A small outrunner motor needs a shaft that carries its spinning bell and propeller. Heights are from the motor's mounting face. Two ball bearings of 4 mm bore and 4 mm width sit at 2.5 and 17 mm. The bell's 4 mm bore runs from 21 to 29.5 mm, with an M2 grub screw at 27.7 mm. A blade holder with a 4.1 mm bore lies on top, up to 33.5 mm, and a cap stands on it. Below the lower bearing come a 0.3 mm shim and a 0.6 mm retaining clip for a 3.2 mm groove; nothing may pass below height 0. The propeller pulls upward with 25 N and turns at up to 8,880 rpm. The yearly need is 3,000.

The shaft must slide through both bearings by hand yet run true, so it is turned from 420 stainless, hardened to 50 HRC and ground to 3.99 mm, 0.01 mm under the bearing bore.

It is 32.7 mm long, from 0.3 mm above the mounting face to 0.5 mm below the holder's top, so neither end touches a neighbour. Both ends have a small chamfer for entering the bearings.

Two grooves take the upward pull. The lower one, 0.65 mm wide, holds the clip that bears on the lower bearing through the shim. The upper one, 2.2 mm wide, takes the grub screw's tip, so thrust cannot draw the bell off even if the screw's friction fails. Both are 3.2 mm in diameter, which leaves 8 mm² and only 25 / 8 = 3 MPa of tension.

The part in build123d (millimetres):

```python
"""Motor shaft."""

from build123d import *

CLIP_ROOM_H = 2.5
HUB_TOP = 29.5
GRUB_Z = 27.7
SHIM_T, CLIP_T = 0.3, 0.6
CLIP_Z = CLIP_ROOM_H - SHIM_T - CLIP_T
HOLDER_T = 4
HOLDER_TOP = HUB_TOP + HOLDER_T
SHAFT_FOOT, JOURNAL_D = 0.3, 3.99
SHAFT_PROFILE = [(0, SHAFT_FOOT), (1.7, SHAFT_FOOT), (JOURNAL_D / 2, SHAFT_FOOT + 0.3), (JOURNAL_D / 2, HOLDER_TOP - 0.8), (1.7, HOLDER_TOP - 0.5), (0, HOLDER_TOP - 0.5)]
SHAFT_GROOVE = (3.2, CLIP_Z - 0.05, CLIP_T + 0.05)  # DIN 6799: diameter, z, width
GRUB_GROOVE = (3.2, GRUB_Z - 1.1, 2.2)  # keeps thrust from drawing the bell off its shaft


def outline(points, plane=Plane.XY):
    """A sketch through corners (x, y) or (x, y, radius)."""
    if sum(a[0] * b[1] - a[1] * b[0] for a, b in zip(points, [*points[1:], points[0]])) < 0:
        points = points[::-1]
    with BuildSketch(plane) as sketch:
        Polygon(*[p[:2] for p in points], align=None)
        for p in points:
            if len(p) == 3 and p[2]:
                fillet(sketch.vertices().sort_by_distance((p[0], p[1], 0))[0], p[2])
    return sketch.sketch


def turned(profile, *grooves):
    """A round piece from its half section (radius, z), with grooves."""
    with BuildPart() as part:
        revolve(outline(profile, Plane.XZ), Axis.Z)
        for diameter, z, width in grooves:
            with BuildSketch(Plane.XY.offset(z)):
                Circle(diameter)
                Circle(diameter / 2, mode=Mode.SUBTRACT)
            extrude(amount=width, mode=Mode.SUBTRACT)
    return part.part


result = turned(SHAFT_PROFILE, SHAFT_GROOVE, GRUB_GROOVE)
```
